Each armature slot of a 180 V motor needs a closure that keeps its wires from flying out at 2,500 rpm. There are 12 slots a motor, so 120,000 pieces a year.

The slot, in radii from the motor axis:

- Floor at 15.5 mm, where it is 4.7 mm wide.
- Straight sides, opening to 10.5 mm wide at 26.3 mm.
- There two lips close it to a 2.5 mm mouth. The core ends at 28.5 mm and is 90 mm long.
- The sides have an epoxy coat that varies in thickness.

The slot holds 152 copper wires of 0.5 mm. They should fill less than half of the room you leave them. The closure is pushed in from one end after winding, and varnish then bonds everything. The armature reaches an estimated 115 °C, and the teeth on either side carry the motor's flux.

The wires in one slot weigh about 24 g and lie 21 mm from the axis, so they pull outward with 0.024 kg × 0.021 m × (262 rad/s)² = 35 N. Spread over 90 mm, and taken as a line load over the middle of the 2.5 mm mouth, that bends a 1 mm strip with only 1.5 MPa. A thicker one would just take room from the copper. With 1 mm, 72 mm² is left and the wires fill 42% of it.

The material is pultruded glass-resin. It insulates and stands the heat, and being non-magnetic it does not bridge the flux from tooth to tooth as steel would.

The section follows the slot with 0.3 mm to spare on each side for the epoxy: 9.3 mm wide at the wires and 9.9 mm under the lips. Each lip covers 3.7 mm of it. As the section is constant, the strip is simply sawn to the core's 90 mm.

CAD program (OpenSCAD, mm):

```openscad
// Slot wedge.

$fn = 96;

core_l = 90;
slots = 12;
tooth_w = 3.5;
slot_r = [15.5, 26.3];
wedge_t = 1;
wedge_play = 0.3;  // a side, for the epoxy in the slot

// Half the width of a slot at r.
function half(r, play = 0) =
    r * tan(180 / slots) - tooth_w / 2 / cos(180 / slots) - play;

// A slot between parallel-sided teeth, from r0 to r1.
module slot_section(r0, r1, play = 0) {
    polygon([
        [r0, -half(r0, play)],
        [r1, -half(r1, play)],
        [r1, half(r1, play)],
        [r0, half(r0, play)]
    ]);
}

linear_extrude(height = core_l)
    slot_section(slot_r[1] - wedge_t, slot_r[1], wedge_play);
```
